Everything that plugs into a welding robot's base goes through this panel. It lies in a recess of 280 × 142 mm with 8 mm corners, on a ledge 7 mm wide, over six M4 threads at -131, 0 and 131 mm across and ±62 mm up from the centre. It carries two rectangular sockets, both 43 mm wide. The power socket is 113 mm long, with a 35 × 86 mm cutout and M4 screws at ±16 and ±51.5 mm. The signal socket is 93 mm long, with a 35 × 65 mm cutout and screws at ±16 and ±41.5 mm. Each has a lever that stands 15 mm out on one side. There are also two M16 barrels with flanges of up to 20 mm, an M6 earth screw, and a 50 × 74 mm battery board that comes out behind a 72 × 102 mm cover with M4 screws at ±28 and ±46 mm. Plugs are pulled by hand; 300 a year.

The panel is flat and needs nothing but holes, so it is laser cut from DC01 sheet, then tapped and painted. At 4 mm thick it holds 5.7 turns of an M4 thread, so the sockets and the cover need no nuts behind it.

It measures 278 × 140 mm, 1 mm clear of the recess all round. The sockets stand side by side at -84 and -28 mm, 13 mm apart, with their levers turned away from each other so that a hand can open either one.

The battery opening is 56 × 80 mm, centred at 86 mm, which passes the board with 3 mm to spare on each side. The two M16 barrels and the earth screw share a column at 34 mm, between the signal socket's lever and the battery cover. The barrels' holes are 16.5 mm. The earth screw has a thread of its own in the steel, kept free of paint so that it makes contact.

The part in FreeCAD (millimetres):

```python
"""Connector panel."""

import FreeCAD as App
import Part
from FreeCAD import Vector

CLEARANCE = {3: 3.4, 4: 4.5, 5: 5.5, 6: 6.6, 8: 9, 10: 11}
PANEL_T = 4


def corners(x, y):
    return [(x, y), (-x, y), (-x, -y), (x, -y)]


PANEL_W = 278
PANEL_H = 140
PANEL_SCREWS = [(y, z) for y in (-131, 0, 131) for z in (-62, 62)]
# bulkhead housings: (at, cutout, screws)
MOTOR_SOCKET = ((-84, 0), (35, 86), corners(16, 51.5))  # size 16B
SIGNAL_SOCKET = ((-28, 0), (35, 65), corners(16, 41.5))  # size 10B
SOCKETS = (MOTOR_SOCKET, SIGNAL_SOCKET)
USER_SOCKET, DRAIN_UNION, EARTH_STUD = (34, -34), (34, -2), (34, 36)
BATTERY_AT = (86, 0)
BATTERY_OPENING = (56, 80)
BATTERY_COVER_SCREWS = corners(28, 46)


def rounded(width, height, radius, thickness, at=(0, 0)):
    block = Part.makeBox(width, height, thickness, Vector(at[0] - width / 2, at[1] - height / 2, 0))
    upright = [e for e in block.Edges if e.BoundBox.ZLength > thickness / 2]
    return block.makeFillet(radius, upright)


def plate(blank, thickness, holes=(), openings=()):
    """holes: (points, diameter)."""
    cutters = list(openings)
    for points, d in holes:
        cutters += [Part.makeCylinder(d / 2, thickness, Vector(x, y, 0)) for x, y in points]
    return blank.cut(cutters)


def about(centre, points):
    return [(centre[0] + u, centre[1] + v) for u, v in points]


PANEL_THREADS = [p for at, cutout, screws in SOCKETS for p in about(at, screws)] + about(BATTERY_AT, BATTERY_COVER_SCREWS)

openings = [rounded(*cutout, 3, PANEL_T, at=at) for at, cutout, screws in SOCKETS] + [rounded(*BATTERY_OPENING, 4, PANEL_T, at=BATTERY_AT)]

result = plate(rounded(PANEL_W, PANEL_H, 8, PANEL_T), PANEL_T,
               [(PANEL_SCREWS, CLEARANCE[4]), (PANEL_THREADS, 4), ([USER_SOCKET, DRAIN_UNION], 16.5), ([EARTH_STUD], 6)], openings)
Part.show(result)
```
